A hand-opened latch, one each side, holds the cover of a pool robot on its tray and carries the side bumper. y runs outward from the robot's centreline, z up from the pool floor, x along the side from the latch's middle.

It swings on two 3 mm pins at y 140.5, z 20.5, which reach in from both sides to x ±20.5. Its recess is 65 mm wide, with its back at y 130.5. The cover's ledge has its top at z 72.5, slopes down by 0.8 from y 141 outward, so that the hooks can swing in over it, and ends at y 146; a tooth on it is 8 mm long, 1.3 high, from y 136 to 140.

The bumper's back wall spans y 160 to 164. It has slits from below at x ±20.4 to ±23.2, up to z 65, and a 12 mm catch that hooks under an edge at z 52. Lifting puts 63 N on one end of the ledge; someone may also pull up with 50 N at y 190. Chlorine, sun, 80,000 a year.

The latch has two jobs, holding and clicking, and I give them to separate features. Two hooks, each 16 x 2.2 mm with a rib on top, reach over the ledge to y 139. With 63 N at its tip a hook would see about 71 MPa without the rib, more than ASA bears, so the rib is needed. They pull almost straight above the hinge, so the load doesn't swing the latch open.

Between them a thin tongue, 18 mm wide and 1.6 thick, has an eye that drops over the tooth. Lifting it 1.3 mm over about 15.5 mm strains it by some 1.3%, so it can be thin where the hooks can't.

The face is a curved 2.5 mm wall, 64 mm wide, with a lip along the top for the fingers. Two knuckles bored 3.3 mm run on the pins. Outside stands a loop for the bumper's back wall, flanked by two ribs that it bears on. It is moulded in ASA, with slides for the pin holes, the loop and the eye.

CAD program (CadQuery, mm):

```python
"""Side latch."""

import math
import cadquery as cq


def tan(degrees):
    return math.tan(math.radians(degrees))


WALL = 2.5
DRAFT = 1
PLAY = 0.3  # between mouldings that move on each other
SIDES = (1, -1)
HALF_WIDTH = 157.5
SEAM_Z = 70
RECESS_Y = 130.5
CATCH_Y, CATCH_Z = 146, SEAM_Z + WALL  # the ledge that the latch rides on
TOOTH_Y = 136
TOOTH_L = 4
TOOTH_HALF = 4
DOWEL_D = 3
LATCH_PIN_L = 42.5
LATCH_AXIS, LATCH_PIN_X = (140.5, 20.5), 63  # (y, z)
LATCH_HALF, LATCH_T, LATCH_LIP, KNUCKLE_D = 32, 2.5, 4, 8
LATCH_FACE = [(147.2, LATCH_AXIS[1]), (157.5, 39, 45), (157, 72, 6), (144.5, 92.5)]
LATCH_SLITS, LATCH_SLIT = (-13, 13), (2, 29)
HOOK_Y, HOOK_X, HOOK_T = 139, (13, 29), 2.2
TONGUE_Y = 133
TONGUE_T = 1.6
TONGUE_HALF = 9
MOUNT_HALF, MOUNT_Z, MOUNT_GAP, MOUNT_Y = 23, (52, 65), (160, 164), 167
MOUNT_RIB_X = 27
MOUNT_RIB_TOP_Z = 71
BUMPER_Y = 160
BARB_HALF = 6


def bar(corners, half, inset=0):
    """An outline (y, z, radius), drawn in by inset and pushed along x to half on either side."""
    profile = cq.Workplane("YZ", origin=(-half, 0, 0)).polyline([c[:2] for c in corners]).close()
    if inset:
        profile = profile.offset2D(-inset)
    body = profile.extrude(2 * half)
    for y, z, *radius in corners:
        if radius:
            corner = cq.selectors.NearestToPointSelector((0, y, z))
            body = body.edges("|X").edges(corner).fillet(radius[0] - inset)
    return body


def block(x0, x1, z0, z1, y0, y1, draft):
    """A block from y0 to y1, narrowing by draft on the way."""
    width, height = abs(x1 - x0), abs(z1 - z0)
    inset = abs(y1 - y0) * tan(draft)
    return (
        cq.Workplane("XZ", origin=((x0 + x1) / 2, y0, (z0 + z1) / 2))
        .rect(width, height)
        .workplane(offset=y0 - y1)
        .rect(width - 2 * inset, height - 2 * inset)
        .loft(ruled=True)
    )


def latch_profile(depth):
    """All that lies behind the latch's face, from that depth inward."""
    (y0, z0), *_, (y1, z1) = LATCH_FACE
    closed = [(y0 - 5.3, z0 - 10), *LATCH_FACE[1:-1], (y1 - 6.3, z1 + 10), (100, z1 + 10), (100, z0 - 10)]
    return bar(closed, LATCH_HALF + 5, depth)


def make_side_latch():
    lip_y, top = LATCH_FACE[-1]
    latch = latch_profile(0).cut(latch_profile(LATCH_T))
    latch = latch.intersect(
        bar([(120, LATCH_AXIS[1] + 0.5), (170, LATCH_AXIS[1] - 1.5), (170, top - 1), (120, top + 1)], LATCH_HALF)
    )
    latch = latch.union(
        bar([(lip_y - 1, top - 0.1), (lip_y + LATCH_LIP, top - 0.3), (lip_y + LATCH_LIP, top - 2), (lip_y, top - 2.2)], LATCH_HALF)
    )

    # knuckles
    r, gap = KNUCKLE_D / 2, LATCH_PIN_X - LATCH_PIN_L - 3
    y, z = LATCH_AXIS
    knuckles = bar(
        [(y - r, z - r, r - 0.3), (y + r - 0.5, z - r, r), (y + r + 3.6, z + r + 0.2), (y - r, z + r, r - 0.3)],
        LATCH_HALF,
    ).cut(block(-gap, gap, 10, 30, RECESS_Y, HALF_WIDTH, DRAFT))
    latch = latch.union(knuckles)

    # two hooks hold the cover down; the tongue between them clicks over the cover's tooth
    hooks = block(-TONGUE_HALF, TONGUE_HALF, CATCH_Z + 0.05, CATCH_Z + 0.05 + TONGUE_T, TONGUE_Y, HALF_WIDTH, -DRAFT / 2)
    for side in SIDES:
        middle = side * sum(HOOK_X) / 2
        hooks = (
            hooks
            .union(block(side * HOOK_X[0], side * HOOK_X[1], CATCH_Z, CATCH_Z + HOOK_T, HOOK_Y, HALF_WIDTH, -DRAFT / 2))
            .union(block(middle - 0.7, middle + 0.7, CATCH_Z + 1, CATCH_Z + 7, HOOK_Y + 2, HALF_WIDTH, -DRAFT / 2))
            # stops on the cover's ledge
            .union(block(middle - 0.7, middle + 0.7, SEAM_Z - 3, CATCH_Z + 1, CATCH_Y, HALF_WIDTH, -DRAFT / 2))
        )
    tongue_eye = (
        cq.Workplane("XY", origin=(0, TOOTH_Y - 0.05, CATCH_Z - 1))
        .box(2 * (TOOTH_HALF + 0.4), TOOTH_L + 0.55, 4, centered=(True, False, False))
    )
    latch = latch.union(hooks.cut(tongue_eye).intersect(latch_profile(1)))

    # mount for the bumper
    mount_y0, mount_h = HALF_WIDTH - 2, MOUNT_Z[1] - MOUNT_Z[0]
    inset = (MOUNT_Y - mount_y0) * tan(DRAFT)
    root = cq.Sketch().rect(2 * MOUNT_HALF, mount_h).vertices().fillet(1.5)
    tip = cq.Sketch().rect(2 * (MOUNT_HALF - inset), mount_h - 2 * inset).vertices().fillet(1.5 - inset)
    mount = (
        cq.Workplane("XZ", origin=(0, mount_y0, sum(MOUNT_Z) / 2))
        .placeSketch(root, tip.moved(cq.Location((0, 0, mount_y0 - MOUNT_Y))))
        .loft(ruled=True)
    )
    latch = latch.union(mount)

    slot_w, slot_t, slot_h = 2 * (MOUNT_HALF - WALL), MOUNT_GAP[1] + 0.1 - HALF_WIDTH, mount_h + 2
    spread = slot_h * tan(DRAFT / 2)
    slot = (
        cq.Workplane("XY", origin=(0, HALF_WIDTH + slot_t / 2, MOUNT_Z[0] - 1))
        .rect(slot_w, slot_t)
        .workplane(offset=slot_h)
        .rect(slot_w + 2 * spread, slot_t + 2 * spread)
        .loft(ruled=True)
    )
    latch = latch.cut(slot)

    latch = latch.union(
        bar(
            [(HALF_WIDTH - 1.5, MOUNT_Z[0]), (BUMPER_Y - 0.1, MOUNT_Z[0]), (BUMPER_Y - 0.1, MOUNT_Z[0] + 1), (HALF_WIDTH - 1.5, MOUNT_Z[0] + 4.5)],
            BARB_HALF + 10,
        )
    )
    for x in (-MOUNT_RIB_X, MOUNT_RIB_X):  # the bumper's back bears on these
        latch = latch.union(block(x - 0.8, x + 0.8, MOUNT_Z[0], MOUNT_RIB_TOP_Z, HALF_WIDTH - 2, BUMPER_Y - 0.2, DRAFT))

    slits = (
        cq.Workplane("XY", origin=(0, 142.5, 10))
        .pushPoints([(x, 0) for x in LATCH_SLITS])
        .rect(LATCH_SLIT[0], 25)
        .extrude(LATCH_SLIT[1] - 10)
    )
    latch = latch.cut(slits)

    pin_x = LATCH_PIN_X - LATCH_PIN_L - 0.7
    for side in SIDES:
        latch = latch.cut(
            cq.Workplane("YZ", origin=(side * pin_x, *LATCH_AXIS))
            .circle((DOWEL_D + PLAY) / 2)
            .extrude(side * (LATCH_HALF + 1 - pin_x))
        )
    return latch


result = make_side_latch()
```
